Under the tail cone of a vertically landing aircraft we need a fin that serves as its rear foot and keeps the propeller off the ground.

Datum: ground level, and stations behind the nose. The cone is round, about 72 mm across, with its axis at height 210. The propeller is 330 mm in diameter on that axis, turning at station 1385. A carbon tube of 8 mm outside diameter stands upright at station 1189; it comes out of the belly and ends at height 100. A rubber shoe 3 mm thick goes under the foot.

In a 3 g landing the foot takes about 110 N upwards, with some sideways rub. In flight the fin lies in the airstream at 22 m/s and should add little drag. It is far behind the balance point, so keep it light. Production is 100 aircraft a year, one each.

This part is a foot, a fairing and a socket for the tube. Sintered PA12 makes all three in one piece, with no tool to pay for at this number.

The body is a slim aerofoil, about 14 mm thick where it meets the cone and 10.4 at the foot. It tapers from about 180 mm of chord there to 71. The wall is 1.3 mm and the bottom 2.6. The hollow is open at the top, so the powder runs out, and the cone closes it when the fin is bonded on.

Round the tube the fin stays solid, with an 8.3 mm bore that stops at height 100. The tube enters some 74 mm deep, so sideways loads go into it and not only into the glue on the thin cone.

At the bottom a pad of 70 x 14 mm gives the rubber shoe a flat face. Its rear end is at station 1255, 130 mm ahead of the propeller. The blades clear the ground by 45 mm, so they touch only at 19° nose up.

The part in CadQuery (millimetres):

```python
"""Ventral fin. The third foot, which also guards the pusher."""

import math
import cadquery as cq


class Panel:
    """A straight tapered surface. Each pair holds at the root and at the tip."""

    def __init__(self, root, tip, lead, trail, up, down):
        self.root = root
        self.tip = tip
        self.lead = lead  # station of the leading edge
        self.trail = trail  # station of the trailing edge
        self.up = up  # height of the crest above the chord
        self.down = down  # depth below it

    def at(self, pair, x):
        return pair[0] + (pair[1] - pair[0]) * (x - self.root) / (self.tip - self.root)


UPPER, LOWER = 1, -1
GAP = 0.15  # glue line behind a skin; play a side in a sintered or laser-cut hole
FIT = 0.1  # play in a drilled hole; glue line under a fairing
PLY = 4
AXIS_Z = 210
HULL = ((0, 0, 0, 0, 2.2), (10, 28, 20, 20, 2.2), (40, 50, 35.5, 39, 2.2), (80, 67.5, 47.5, 56, 2.3), (120, 78, 57, 69, 2.4), (170, 86, 66, 82, 2.5),
        (240, 92, 75, 95, 2.6), (340, 96, 80, 105, 2.6), (440, 97, 80, 108, 2.6), (550, 95, 77, 105, 2.6), (630, 89, 72, 98, 2.5), (700, 79, 65, 87, 2.4),
        (790, 63, 55, 70, 2.3), (900, 50, 45, 53, 2.2), (1000, 42, 39.5, 42.5, 2.1), (1100, 37.5, 37, 37.5, 2), (1308, 35, 35, 35, 2))
DRAFT = 1.5  # of the shells, from their parting
TAIL_END = 1308
SOLE_T = 3
SHOE, SHOE_AT = (70, 14), 1220  # under the ventral fin
CREST, EDGE, WEDGE, WEDGE_ANGLE = 0.3, 0.6, 41, 5.5  # aerofoil: crest at this share of the chord; half thickness, length and half angle of its straight tail
VENTRAL = Panel(24, AXIS_Z - SOLE_T, (1114, 1183), (1304, 1254), (7.2, 5.2), (7.2, 5.2))  # spans down from the cone's axis
TAIL_ROD_AT, TAIL_ROD = 1200, (6, 600)
FIN_SPAR = (8, 6, 290)
FIN_SPAR_Z = 100
TAIL_FRAME = TAIL_ROD_AT - TAIL_ROD[0] / 2 - PLY
FIN_SPAR_AT = TAIL_FRAME - FIN_SPAR[0] / 2
POD_WALL = 1.3
SLOPE = math.tan(math.radians(WEDGE_ANGLE))
LEAN = math.tan(math.radians(DRAFT))


def steps(a, b, count):
    return [a + (b - a) * k / count for k in range(count + 1)]


def fair(rows, k):
    """Column k of the rows as a fair curve of the station. It runs on the station's root, which rounds the nose."""
    t, v = [math.sqrt(r[0]) for r in rows], [r[k] for r in rows]
    h = [b - a for a, b in zip(t, t[1:])]
    rate = [(b - a) / w for a, b, w in zip(v, v[1:], h)]
    slope = [rate[0], *(3 * (g + w) / ((2 * w + g) / p + (w + 2 * g) / q) if p * q > 0 else 0 for p, q, g, w in zip(rate, rate[1:], h, h[1:])), rate[-1]]

    def curve(s):
        u = math.sqrt(max(s, 0))
        if u >= t[-1]:
            return v[-1] + slope[-1] * (u - t[-1])
        i = sum(a <= u for a in t) - 1
        f = (u - t[i]) / h[i]
        return (1 + 2 * f) * (1 - f) ** 2 * v[i] + f * (1 - f) ** 2 * h[i] * slope[i] + f * f * (3 - 2 * f) * v[i + 1] + f * f * (f - 1) * h[i] * slope[i + 1]
    return curve


def girth(s, inset):
    """Half width, depth and fullness at a station, of the surface that lies inset inside the body."""
    pick = min if inset > 0 else max
    turns = [math.radians(a) for a in range(-88, 89, 2)] if inset else [0]
    half, deep = (
        pick(curve(s + inset * math.sin(a)) - inset * math.cos(a) for a in turns)
        for curve in (fair(HULL, 1), fair(HULL, 2))
    )
    return half, deep, fair(HULL, 4)(s)


def arch(half, high, n, count=16):
    """Points (x, z) of the lower half of a section, from right to left."""
    out = []
    for a in steps(0, math.pi, count):
        r = (abs(math.cos(a)) ** n + abs(math.sin(a)) ** n) ** (-1 / n)
        z = high * r * math.sin(a)
        out.append(((half - LEAN * z) * r * math.cos(a), -z))
    return out


def curve_through(points):
    return cq.Edge.makeSpline(points, parameters=list(range(len(points))))


def stations(s0, s1, inset):
    """Where the body's sections lie: closer toward a cut end, which keeps it fair."""
    width = fair(HULL, 1)
    fine = [t * t for t in steps(math.sqrt(s0), math.sqrt(s1), 300)]
    run = [0]
    for a, b in zip(fine, fine[1:]):
        run.append(run[-1] + math.hypot(b - a, 2 * (width(b - inset) - width(a - inset))))
    for a in steps(0, math.pi, max(round(run[-1] / 16), 5)):
        length = run[-1] * (1 - math.cos(a)) / 2
        i = min(sum(r <= length for r in run), 300) - 1
        yield fine[i] + (fine[i + 1] - fine[i]) * (length - run[i]) / (run[i + 1] - run[i])


def hull(inset, s0, s1):
    """The lower half of the body between two stations."""
    wires = []
    for s in stations(s0, s1, inset):
        curve = curve_through([cq.Vector(x, -s, AXIS_Z + z) for x, z in arch(*girth(s, inset))])
        wires.append(cq.Wire.assembleEdges([curve, cq.Edge.makeLine(curve.endPoint(), curve.startPoint())]))
    return cq.Solid.makeLoft(wires)


def wedge(ahead):
    """Half thickness of an aerofoil's straight tail."""
    return EDGE + SLOPE * ahead


def nose(t, top, inset):
    """Height on a four-digit NACA nose; t is the root of the share of the way to the crest. An inset nose is sharper, which keeps a wall even."""
    naca = lambda u: 0.2969 * math.sqrt(u) - 0.126 * u - 0.3516 * u ** 2 + 0.2843 * u ** 3 - 0.1015 * u ** 4
    return top * naca(CREST * t * t) / naca(CREST) - 1.3 * inset * t * (1 - t) ** 2


def foil_sizes(p, x, side, inset):
    """Stations of the leading edge, the crest and the start of the straight tail; then the heights of the last two."""
    lead, trail = p.at(p.lead, x), p.at(p.trail, x)
    return lead + inset, lead + CREST * (trail - lead), trail - WEDGE, p.at(p.up if side > 0 else p.down, x) - inset, wedge(WEDGE) - inset


def surface(p, x, side, inset, back):
    """Three edges from the leading edge aft, at x below the axis. They end back before the trailing edge."""
    at = lambda s, z: cq.Vector(z, -s, AXIS_Z - x)
    lead, crest, tail, top, low = foil_sizes(p, x, side, inset)
    third, end = (tail - crest) / 3, at(tail + WEDGE - back, side * (wedge(back) - inset))
    return [curve_through([at(lead + (crest - lead) * t * t, side * nose(t, top, inset)) for t in steps(0, 1, 8)]),
            cq.Edge.makeBezier([at(crest, side * top), at(crest + third, side * top), at(tail - third, side * (low + SLOPE * third)), at(tail, side * low)]),
            cq.Edge.makeLine(at(tail, side * low), end)]


def foil(p, x, inset=0):
    """A whole aerofoil as a closed wire."""
    back = max(0, (inset + 0.5 - EDGE) / SLOPE)
    upper, lower = (surface(p, x, side, inset, back) for side in (UPPER, LOWER))
    return cq.Wire.assembleEdges([*upper, cq.Edge.makeLine(upper[-1].endPoint(), lower[-1].endPoint()), *lower[::-1]])


outer, inner = (
    cq.Workplane(obj=cq.Solid.makeLoft([foil(VENTRAL, x, inset) for x in steps(VENTRAL.root - inset, VENTRAL.tip - 2 * inset, 3)]))
    for inset in (0, POD_WALL)
)
socket = (
    cq.Workplane("XY", origin=(0, -FIN_SPAR_AT, FIN_SPAR_Z - 2))
    .box(18, 11, AXIS_Z - FIN_SPAR_Z + 2, centered=(True, True, False))
)
foot = cq.Workplane("XY", origin=(0, -SHOE_AT, SOLE_T)).slot2D(*SHOE, 90).extrude(2)
spar = cq.Workplane("XY", origin=(0, -FIN_SPAR_AT, FIN_SPAR_Z)).circle(FIN_SPAR[0] / 2 + GAP).extrude(100)

result = (
    outer
    .cut(inner.cut(socket))
    .union(foot)
    .cut(cq.Workplane(obj=hull(-FIT, VENTRAL.lead[0] - 10, TAIL_END + 5)))
    .cut(spar)
)
```
